The right thigh of a walking toy is a shell in two halves; this is the outer one. Distances are outward from the body's middle plane, and back and down from the hip's axis.

- Inner half: meets it 33.8 out at the hip, on a plane leaning 3 degrees outward as it descends.
- Hip: a post 7.5 mm across ends 46 out, with a 9 mm screw flange on its end. Swing: 15 degrees each way.
- Knee: 4 forward, 64 down. The shin's post is 5.8 mm across at 53.5 out; its cheek, 26 mm across, starts at 53.75.
- Pelvis link: fills 33.8 to 40.8 out, from 14 back at the hip to 17 back at the knee.
- Foot link: fills 35.5 to 42.5 out, on a 3 mm pin 12.6 forward, 69.2 down, ending 49 out; 60 N, shared by both halves.
- Foot motor's lead: two 0.9 mm wires, coming in beside the foot link 45 out, 13 forward, 75 down.
- Cover plate: its back is 50.5 out at the hip, leaning 7 degrees; its 2.4 mm pegs sit 9 forward, 12 down and 3 forward, 39 down.

Both pivots pass through this half, so I mould it as one ABS shell with 1.6 mm walls, and the thigh closes round its links like a clamshell. At the hip a 7.65 mm eye ends 0.2 mm short of the screw's flange. The flange keeps the leg on, and the leg still swings freely.

The knee's eye is 5.9 mm, in a wall sunk to 27.4 mm across for the shin's cheek. A tubular post beside it holds the outer end of the foot link's pin. The pelvis link runs partly outside the thigh, so the rim is notched at the hip and above the knee, 0.7 mm clear of the link's face. A third notch, at the lower end and 47 out at its deepest, passes the foot link and the lead.

The outer face takes the plate's lean. I put the two wells for the closing screws there, beside the peg holes, where the plate hides them. The hip's screw is reached from the same side, before the plate goes on.

The part in CadQuery (millimetres):

```python
"""Right thigh outer.

It is drawn as the left one, side 1, and mirrored at the end. x runs out from the body's middle plane, y back and z up; the hip's axis lies at y = 0, z = 189.
"""

import math
import cadquery as cq


def sin(angle):
    return math.sin(math.radians(angle))


def cos(angle):
    return math.cos(math.radians(angle))


def tan(angle):
    return math.tan(math.radians(angle))


def sign(value):
    return math.copysign(1, value)


def polar(centre, radius, angle):
    return centre[0] + radius * cos(angle), centre[1] + radius * sin(angle)


def rectangle(a0, a1, b0, b1, radius=0):
    return [(a0, b0, radius), (a1, b0, radius), (a1, b1, radius), (a0, b1, radius)]


WALL = 1.6
DRAFT = 1.5
CORE_DRAFT = 0.8  # bosses, ribs and bores
SEAM = 0.1  # each half stops this short of the middle, so that the bosses bear
LIP, LIP_HEIGHT, LIP_PLAY = 0.7, 0.5, 0.06  # the step in a rim: how far inside the skin it lies, its height and its clearance
PLAY, CLOSE_PLAY = 0.25, 0.15  # on the diameter of a moulded pivot, and of one that sets a mesh or a linkage
PEG, PEG_LENGTH = 2.4, 3
BOSS, WELL_BOSS, WELL, WELL_FLOOR = 5.5, 7.9, 5.5, 1.8  # a screw's boss, and the well that its head lies in
CLEAR_HOLE = 2.9
FAR = 70  # features that end in a wall are drawn this long
END_PLAY = 0.2
LEG_SEAM_X, LEG_SEAM_Z, LEG_SPLAY = 33, 205, 3
HIP = (0, 189)
KNEE = (-4, 125)
SHIN_LINK_TOP = polar(KNEE, -10, 31)
THIGH_LINK_X = 37.3
SHIN_LINK_X = 39
LINK_WIDTH = 7
LEG_PIN, LEG_PIN_LENGTH = 3, 20
THIGH_ROWS = [(126, -33.5, 14, 60), (150, -33.5, 20, 57), (172, -29, 22.5, 54.5), (190, -21, 22, 52), (199, -14.5, 17, 50),
              (204.5, -7, 9, 46)]  # z, front, back and outer face
THIGH_BEVEL = (6, 7)
THIGH_INNER_X, THIGH_OUTER_X, THIGH_TAPER = 24.5, 58, 7  # the outer face leans in from z = 128
THIGH_HEEL_CUT = [(KNEE[0] + 2, 115), (40, 115), (40, 139), (KNEE[0] + 2, 136.5)]
THIGH_TONGUE, THIGH_TONGUE_X = [(-25.5, 131), (-25.5, 119, 16), (-19, 112.5, 3), (-2, 112.5, 3), (-2, 131)], 51
KNEE_FACE = 53.5
KNEE_BARREL_D = 21
KNEE_DISC_D = 26
KNEE_SCREW_X = 44
THIGH_SCREWS = [(-15, 152, 32), (2, 168, 32)]  # under the plate
HIP_TIP_D, HIP_TUBE_END, HIP_SCREW_HEAD = 7.4, 46, 9
PLATE_PEGS = [(-9, 177), (-3, 150)]


def side_normals(points):
    sides = list(zip(points, [*points[1:], points[0]]))
    turn = sign(sum(p[0] * q[1] - q[0] * p[1] for p, q in sides))
    return [cq.Vector(q[1] - p[1], p[0] - q[0]).normalized() * turn for p, q in sides]


def grown(points, by):
    """An outline of corners (a, b, radius) with its sides moved outward, all alike or each by its own amount."""
    normals, out = side_normals(points), []
    by = by if isinstance(by, list) else [by] * len(points)
    for k, (a, b, *radius) in enumerate(points):
        before, after, mean = normals[k - 1], normals[k], (by[k - 1] + by[k]) / 2
        fold = after - before
        slip = (by[k] - by[k - 1]) / max(fold.Length ** 2, 0.2)
        move = (before + after) * (mean / (1 + before.dot(after))) + fold * slip
        convex = sign(after.dot(cq.Vector(a - points[k - 1][0], b - points[k - 1][1])))
        out.append((a + move.x, b + move.y, max(radius[0] + convex * mean, 0.3) if radius and radius[0] else 0))
    return out


def outline(points, place):
    """A closed wire round corners (a, b, radius); place puts (a, b) into space."""
    flat, marks, edges = [cq.Vector(p[0], p[1]) for p in points], [], []
    for k, corner in enumerate(flat):
        back, on = flat[k - 1] - corner, flat[(k + 1) % len(flat)] - corner
        if len(points[k]) < 3 or not points[k][2]:
            marks.append([corner])
            continue
        half = math.degrees(back.getAngle(on)) / 2
        shares = [0.49 if len(p) > 2 and p[2] else 0.9 for p in (points[k - 1], points[(k + 1) % len(flat)])]
        setback = min(points[k][2] / tan(half), shares[0] * back.Length, shares[1] * on.Length)
        middle = (back.normalized() + on.normalized()).normalized() * (setback * (1 - sin(half)) / cos(half))
        marks.append([corner + back.normalized() * setback, corner + middle, corner + on.normalized() * setback])
    marks = [[place(p.x, p.y) for p in mark] for mark in marks]
    for mark, following in zip(marks, [*marks[1:], marks[0]]):
        edges += [cq.Edge.makeThreePointArc(*mark)] if len(mark) == 3 else []
        edges.append(cq.Edge.makeLine(mark[-1], following[0]))
    return cq.Wire.assembleEdges(edges)


def group(*parts):
    """Several bodies on one stack, to be joined or cut together."""
    return cq.Workplane().newObject([part.val() for part in parts])


def prism(points, start, end, draft=DRAFT, t=0):
    """An outline (y, z, radius) drawn along x from start to end, narrowing by the draft; t draws its sides and its end in."""
    end -= t
    wires = [outline(grown(points, -t - (level - start) * tan(draft)), lambda a, b: cq.Vector(level, a, b)) for level in (start, end)]
    return cq.Workplane(obj=cq.Solid.makeLoft(wires, True))


def turned(at, profile):
    """A closed profile of corners (radius, level) revolved about the line along x through at."""
    return (cq.Workplane("XY", origin=(0, at[0], at[1]))
            .polyline([(corner[1], corner[0]) for corner in profile]).close()
            .revolve(360, (0, 0, 0), (1, 0, 0)))


def drum(at, profile, t=0):
    """A full round body under a profile of corners (radius, level), drawn in by t."""
    closed = [(0, profile[0][1]), *profile, (0, profile[-1][1])]
    return turned(at, grown(closed, [-t] * (len(closed) - 1) + [0]))


def rod(at, d, start, end, draft=0):
    """A round pin or hole of diameter d at its start, narrowing by the draft."""
    return drum(at, [(d / 2, start), (d / 2 - abs(end - start) * tan(draft), end)])


def tube(at, d, bore, start, end, draft=CORE_DRAFT):
    """A hollow boss with its mouth at start; its wall thickens toward its root."""
    slope = abs(end - start) * tan(draft)
    return turned(at, [(bore / 2, start), (d / 2, start), (d / 2 + slope, end), (max(bore / 2 - slope, 0.3), end)])


def evenly(rows, count):
    """Rows of numbers at even steps, on curves that pass through the given ones and never overshoot them."""
    steps = [math.hypot(b[0] - a[0], max(abs(v - u) for u, v in zip(a[1:], b[1:]))) for a, b in zip(rows, rows[1:])]
    rates = [[(v - u) / h for u, v in zip(a, b)] for a, b, h in zip(rows, rows[1:], steps)]
    slopes = [rates[0], *([2 * p * q / (p + q) if p * q > 0 else 0 for p, q in zip(a, b)] for a, b in zip(rates, rates[1:])), rates[-1]]
    out = []
    for i in range(count):
        s, k = i * sum(steps) / (count - 1), 0
        while k < len(steps) - 1 and s > steps[k]:
            s, k = s - steps[k], k + 1
        f, h = s / steps[k], steps[k]
        out.append([(1 + 2 * f) * (1 - f) ** 2 * a + f * (1 - f) ** 2 * h * p + f * f * (3 - 2 * f) * b + f * f * (f - 1) * h * q
                    for a, b, p, q in zip(rows[k], rows[k + 1], slopes[k], slopes[k + 1])])
    return out


def smoothed(sections, count):
    rows = evenly([[level, *(v for p in points for v in p[:2])] for level, points in sections], count)
    return [(row[0], [tuple(row[k:k + 2]) for k in range(1, len(row), 2)]) for row in rows]


def drawn_in(sections, t):
    """The sections of a body whose faces lie t further in, measured square to them."""
    def slopes(first, second):
        moves = [cq.Vector(q[0] - p[0], q[1] - p[1]) for p, q in zip(first[1], second[1])]
        return [n.dot(moves[k] + moves[(k + 1) % len(moves)]) / 2 / (second[0] - first[0]) for k, n in enumerate(side_normals(first[1]))]

    def between(level, first, second):
        f = (level - first[0]) / (second[0] - first[0])
        return level, [(p[0] + f * (q[0] - p[0]), p[1] + f * (q[1] - p[1])) for p, q in zip(first[1], second[1])]

    bands, inner = [slopes(a, b) for a, b in zip(sections, sections[1:])], []
    for (level, points), below, above in zip(sections, [bands[0], *bands], [*bands, bands[-1]]):
        s, u = max(zip(below, above), key=lambda pair: abs(pair[0]) + abs(pair[1]))
        shift = t * (s + u) / (math.hypot(1, s) + math.hypot(1, u))
        inner.append((level + shift,
                      grown(points, [(p + q) * shift / 2 - t * (math.hypot(1, p) + math.hypot(1, q)) / 2 for p, q in zip(below, above)])))
    low, high = sections[0][0] + t, sections[-1][0] - t
    kept = [k for k in range(1, len(inner) - 1) if low + 0.2 < inner[k][0] < high - 0.2]
    first, last = (kept[0], kept[-1]) if kept else (1, 0)
    return [between(low, inner[first - 1], inner[first]), *(inner[k] for k in kept), between(high, inner[last], inner[last + 1])]


def lofted(sections, t, smooth, depth):
    """A body up z through sections (level, corners), flowing through so many even ones. depth(a, b) is a
    point's distance from the seam, by which the two ends take their draft."""
    sections = smoothed(sections, smooth)
    if t:
        sections = smoothed(drawn_in(sections, t), smooth)
    low, high = sections[0][0], sections[-1][0]
    lean = lambda level, a, b: depth(a, b) * tan(DRAFT) * (low + high - 2 * level) / (high - low)
    wires = [outline(points, lambda a, b: cq.Vector(a, b, level + lean(level, a, b))) for level, points in sections]
    return cq.Workplane(obj=cq.Solid.makeLoft(wires, False))


def half_section(seam, top, low, high, bevel, crown=3):
    """Corners (along the pull, across it) of a half shell from the seam to top. A bevel is (along, across); crown is the walls' draft."""
    past = 4
    wall = (top - seam - bevel[0]) * tan(crown)
    return [(seam - past, low - past * tan(crown)), (top - bevel[0], low + wall), (top, low + bevel[1]),
            (top, high - bevel[1]), (top - bevel[0], high - wall), (seam - past, high + past * tan(crown))]


def behind(plane, gap=0, size=900):
    return cq.Workplane(plane).workplane(offset=-gap).rect(size, size).extrude(-size)


def half_shell(outside, room, rim, inner):
    """Feature: a half shell in front of the rim's plane, with the bosses and ribs that stand in its room."""
    hollow = room.union(behind(rim), clean=False).cut(group(*inner), clean=False)
    return outside.union(behind(rim, 1.5, 880)).cut(hollow)


def add_lip(half, skin, rim, wall):
    """Feature: the stepped rim of a half shell, a tongue which stops at its rim's gaps."""
    faces = (half.faces(cq.selectors.ParallelDirSelector(rim.zDir))
             .filter(lambda face: abs(rim.toLocalCoords(face.Center()).z) < 0.001))
    band = (cq.Compound.makeCompound(faces.vals())
            .intersect(skin(LIP + LIP_PLAY).val())
            .cut(skin(wall - 0.04).val()))
    pull = cq.Vector(-(2 * SEAM + LIP_HEIGHT), 0, 0)
    tongues = [cq.Solid.extrudeLinear(face, pull) for face in band.Faces() if face.Area() > 1]
    return half.union(cq.Workplane().newObject(tongues))


def well_boss(site, socket=1.0):
    """The boss round a screw's well; its socket locates the other half's boss."""
    level, reach = site[2], BOSS / 2 + 0.06
    return turned(site, [(0, level), (reach, level), (reach + 0.15, level - socket), (WELL_BOSS / 2, level - socket),
                         (WELL_BOSS / 2 + FAR * tan(CORE_DRAFT), level + FAR), (0, level + FAR)])


def well(site):
    floor = site[2] + WELL_FLOOR
    return drum(site, [(CLEAR_HOLE / 2, site[2] - 0.5), (CLEAR_HOLE / 2, floor), (WELL / 2, floor),
                       (WELL / 2 + FAR * tan(CORE_DRAFT), floor + FAR)])


def notch(points, seam, end):
    """A gap in a half shell's rim, which the core forms."""
    return prism(points, seam - 3, end, 1)


def peg_hole(site):
    """The hole for a trim's peg, from a site (y, z, level) on the trim's back."""
    return rod(site, PEG + 0.1, site[2] + 2, site[2] - (PEG_LENGTH + 0.6))


def seam_x(z):
    return LEG_SEAM_X + (LEG_SEAM_Z - z) * tan(LEG_SPLAY)


def leg_rim():
    normal = cq.Vector(cos(LEG_SPLAY), 0, sin(LEG_SPLAY))
    return cq.Plane(cq.Vector(LEG_SEAM_X, 0, LEG_SEAM_Z) + normal * SEAM, cq.Vector(0, 1, 0), normal)


def leg_loft(rows, t, bevel, smooth):
    sections = [(z, half_section(seam_x(z), top, front, back, bevel)) for z, front, back, top in rows]
    middle = seam_x((rows[0][0] + rows[-1][0]) / 2)
    return lofted(sections, t, smooth, lambda x, y: x - middle)


def leg_prism(points, end, t):
    return prism(points, seam_x(points[0][1]) - 5, end, DRAFT, t)


def leg_barrel(at, d, end, t):
    start = seam_x(at[1]) - 5
    return drum(at, [(d / 2 + (end - start) * tan(1), start), (d / 2, end)], t)


def disc_recess(at, d, face, t):
    """Where the disc of the next link overlaps this one."""
    return drum(at, [(d / 2 + 0.7, face), (d / 2 + 1.7, face + 30)], -t)


def pin_post(at, link_x):
    """One of the two posts that hold a link's pin, with the link between them."""
    face = link_x + LINK_WIDTH / 2 + END_PLAY
    return tube(at, 6.2, 2.4, face, face + FAR).cut(
        rod(at, LEG_PIN + 0.14, face - 0.1, link_x + LEG_PIN_LENGTH / 2 + 0.2, 0.6))


def pivot_hole(at, boss_d, level, face):
    """The eye in the wall at face for a boss that starts at level."""
    return rod(at, boss_d + 2 * abs(face - level) * tan(CORE_DRAFT) + CLOSE_PLAY, face - 8, face + 1)


def thigh_face_x(z):
    return THIGH_OUTER_X - (z - 128) * tan(THIGH_TAPER)


def thigh_skin(t):
    front_view = [(THIGH_INNER_X, 110), (THIGH_INNER_X, 215), *((thigh_face_x(z), z) for z in (215, 110))]
    front = (cq.Workplane("XZ", origin=(0, 60, 0))
             .polyline([corner[:2] for corner in grown(front_view, -t)]).close().extrude(120))
    heel = prism(THIGH_HEEL_CUT, seam_x(KNEE[1]) - 8, seam_x(KNEE[1]) + 35, -DRAFT, -t)
    limb = (leg_loft(THIGH_ROWS, t, THIGH_BEVEL, 16)
            .intersect(front, clean=False)
            .cut(group(heel, disc_recess(KNEE, KNEE_DISC_D, KNEE_FACE, t)), clean=False))
    neck = [(KNEE[0] - 15, 128), (KNEE[0] + 8, 128), (KNEE[0] + 11, 142), (KNEE[0] - 15, 142)]
    return limb.union(group(leg_barrel(KNEE, KNEE_BARREL_D, KNEE_FACE + 0.02, t),
                            leg_prism(THIGH_TONGUE, THIGH_TONGUE_X, t),
                            leg_prism(neck, THIGH_TONGUE_X - 1, t)), clean=False)


def thigh():
    link_side = THIGH_LINK_X + LINK_WIDTH / 2 + 0.7
    floor = HIP_TUBE_END - END_PLAY
    inner = [pin_post(SHIN_LINK_TOP, SHIN_LINK_X), *(well_boss(site) for site in THIGH_SCREWS),
             rod(HIP, HIP_SCREW_HEAD + 3.6, floor - WALL, FAR, -CORE_DRAFT)]
    holes = [notch(rectangle(KNEE[0] + 5, 40, 122, 148), seam_x(140), link_side),
             notch(rectangle(-17, -4, 105, 116.3), seam_x(115), SHIN_LINK_X + 8),
             notch(rectangle(8.5, 40, 181, 215, 1), seam_x(190), link_side),
             pivot_hole(KNEE, BOSS, KNEE_SCREW_X, KNEE_FACE),
             drum(HIP, [((HIP_TIP_D + PLAY) / 2, floor - 3), ((HIP_TIP_D + PLAY) / 2, floor), (HIP_SCREW_HEAD / 2 + 0.3, floor),
                        (HIP_SCREW_HEAD / 2 + 0.7, FAR)]),
             *(well(site) for site in THIGH_SCREWS),
             *(peg_hole((y, z, thigh_face_x(z))) for y, z in PLATE_PEGS)]
    half = half_shell(thigh_skin(0), thigh_skin(WALL), leg_rim(), inner).cut(group(*holes))
    return add_lip(half, thigh_skin, leg_rim(), WALL)


result = thigh().mirror("YZ", (0, 0, 0))
```
